- Carries up to 3 kg of customers' instruments, of sizes not yet known, inside a dry underwater vehicle hull. They must come out without disturbing the computers above.
- Datum: the hull's axis at the middle of the bay; x forward, z up.
- It hangs from two 12 mm square rails centred at y = ±66, undersides at z = -36, with M4 threads at x = -128, 0 and 128.
- The hull's bore is 188 mm. An equipment tray closes the bay above at z = -24.
- When no instruments are aboard, three steel plates of 94 x 90 x 15 mm take their place, 100 mm apart, each with two M5 threads 50 mm apart along x.
- The vehicle is hoisted at twice its weight, so allow 60 N.
- 20 a year.

The load is small and the room is odd: a shallow segment of a circle below two rails. A hat section of 2 mm 5052 suits it, laser-cut and bent four times. The brims screw up against the rails from below with six M4, so the tray drops out with its load and nothing above is touched.

It is 300 mm long and 100 mm wide outside, so 96 mm inside for the 90 mm plates. The floor's underside is at z = -78. With a 4 mm outer bend radius the lower corners reach 91 mm from the axis, about 3 mm clear of the bore; 4 mm more depth would touch.

Since nobody knows the customers' instruments, the floor has a grid of 18 clearance holes for M5, 50 mm apart along and 30 mm across. The middle row also takes the ballast plates. At 60 N, each of the six screws carries 10 N.

The part in FreeCAD (millimetres):

```python
"""Payload tray. z = 0 is under its floor, 78 mm below the hull's axis."""

import FreeCAD as App
import Part
from FreeCAD import Vector

X_TAIL = 480
SPIGOT = 35
RAIL = 12
FRAME_T = 5
TRAY_RAIL = (66, -30)
X_AFT_RAIL = X_TAIL + SPIGOT + FRAME_T
TRAY_Z = TRAY_RAIL[1] + RAIL / 2
TROUGH_T, X_BAY, BAY_Z, BAY_SCREWS = 2, 704, -78, (56, 184, 312)  # the payload bay under the aft tray
# outside the walls; from under the floor to the top of the brims
length, half, depth, brim = 300, 50, TRAY_Z - RAIL - BAY_Z, TRAY_RAIL[0] + RAIL / 2
BAY_GRID = (50, 30)
CLEARANCE = {3: 3.4, 4: 4.5, 5: 5.5, 6: 6.6}  # ISO 273
SIDES = (1, -1)


def cleared(places, screw, depth):
    """Clearance holes"""
    return [Part.makeCylinder(CLEARANCE[screw] / 2, depth + 1, p - Vector(0, 0, 0.5)) for p in places]


t = TROUGH_T
floor_holes = cleared(
    [Vector((i - 2.5) * BAY_GRID[0], (j - 1) * BAY_GRID[1], 0) for i in range(6) for j in range(3)], 5, t)
brim_holes = cleared(
    [Vector(X_AFT_RAIL + x - X_BAY, s * TRAY_RAIL[0], depth - t) for x in BAY_SCREWS for s in SIDES], 4, t)

under = [(half, 0), (half, depth - t), (brim, depth - t)]
over = [(brim, depth), (half - t, depth), (half - t, t)]
outline = under + over + [(-y, z) for y, z in reversed(under + over)]
points = [Vector(-length / 2, y, z) for y, z in outline]
end = Part.Face(Part.makePolygon(points + points[:1]))
hat = end.extrude(Vector(length, 0, 0))
for spots, radius in (((under[1], over[2]), t), ((under[0], over[1]), 2 * t)):
    edges = [e for e in hat.Edges
             if (round(abs(e.CenterOfMass.y), 3), round(e.CenterOfMass.z, 3)) in spots]
    hat = hat.makeFillet(radius, edges)

result = hat.cut(floor_holes + brim_holes)
Part.show(result)
```
